A thermal camera pod, 82 mm wide and 74 mm long, hangs under a mine robot's floor. Its roof has threads, but no screw can be driven from inside the robot. Design what joins pod and floor.

Place x from the pod's centreline and y from its near end:
- Floor: M4 nuts at (0, −7) and (0, 81), reached only from below.
- Pod roof: M4 threads at (±31, 14) and (±31, 54).
- Two screw heads, 7.6 mm across and 2.2 mm high, stand on the roof at (±14, 29.5).
- Leads pass at (0, 13) and (0, 63) through rubber grommets in the floor. Their flanges are 18 mm across and hang 2 mm below it; collars on the pod's roof, 14.5 mm across, must be able to press on them, and are made as high as the gap needs.
- Keep the pod within 4 mm of the floor.
- The pod weighs 0.8 kg; allow five times that, 40 N.
- Water, coal dust, firedamp: no light alloy.

Make 120 a year.

The screws into the floor must be reached with the pod already on, so they sit beyond its two ends. That calls for a flat plate between pod and floor, fixed to the pod first.

It is laser-cut from 3.04 mm stainless 304, then tumbled and powder-coated. The thickness suits all that lies in the gap: countersunk M4 heads about 2.5 mm deep, the roof's screw heads of 2.2 mm, and the grommets' 2 mm flanges.

The middle is 74 × 68 mm and stays 3 to 4 mm inside the pod's outline. A strip 28 mm wide and 104 mm long with round ends forms the two ears. Between their screws are 88 mm, and 40 N hardly loads such a plate.

The four pod screws are countersunk from above, so the plate lies flat on the floor. Two 19 mm holes clear the grommets and let the pod's collars through. The flanges alone would not reach the roof, 3.04 mm down; collars 1.44 mm high squeeze them from 2 to 1.6 mm. Two holes of 9 mm clear the roof's screw heads.

CAD program (CadQuery, mm):

```python
"""Pod bracket. Lies between the hull and the pod, and is screwed up by its two ears; y counts from the pod's near face."""

import cadquery as cq

CLEAR = {2: 2.4, 3: 3.4, 4: 4.5, 5: 5.5, 6: 6.6, 10: 11}  # ISO 273 clearance holes
LEAD_WAY_D = 14
GROMMETS = {14: (10, 18, 2), 18: (14, 23, 2)}  # by their hole: bore, outside, flange
LEAD_GROMMET_D = GROMMETS[LEAD_WAY_D][1]
POD_L = 74
POD_BRACKET_T = 3.04
POD_SCREWS = [(x, y) for y in (14, 54) for x in (-31, 31)]
POD_WAYS = (13, 63)
POD_BRACKET_W, POD_BRACKET_L, POD_EAR_W, POD_EAR_SPAN, POD_EARS, POD_SINK_D = 74, 68, 28, 104, (-7, 81), 9
CARRIER_Y = 23.5
CARRIER_T = 12
CARRIER_SCREW_X = 14

holes = [
    (CLEAR[4], [(0, y) for y in POD_EARS]),
    (LEAD_GROMMET_D + 1, [(0, y) for y in POD_WAYS]),
    (9, [(x, CARRIER_Y + CARRIER_T / 2) for x in (-CARRIER_SCREW_X, CARRIER_SCREW_X)]),
]
ears = (
    cq.Workplane("XY", origin=(0, POD_L / 2, 0))
    .slot2D(POD_EAR_SPAN, POD_EAR_W, 90)
    .extrude(POD_BRACKET_T)
)
bracket = (
    cq.Workplane("XY", origin=(0, POD_L / 2, 0))
    .rect(POD_BRACKET_W, POD_BRACKET_L)
    .extrude(POD_BRACKET_T)
    .edges("|Z")
    .fillet(4)
    .union(ears)
)
for diameter, places in holes:
    bracket = bracket.cut(
        cq.Workplane("XY").pushPoints(places).circle(diameter / 2).extrude(POD_BRACKET_T)
    )

result = (
    bracket.faces(">Z")
    .workplane(origin=(0, 0, 0))
    .pushPoints(POD_SCREWS)
    .cskHole(CLEAR[4], POD_SINK_D, 90)
)
```
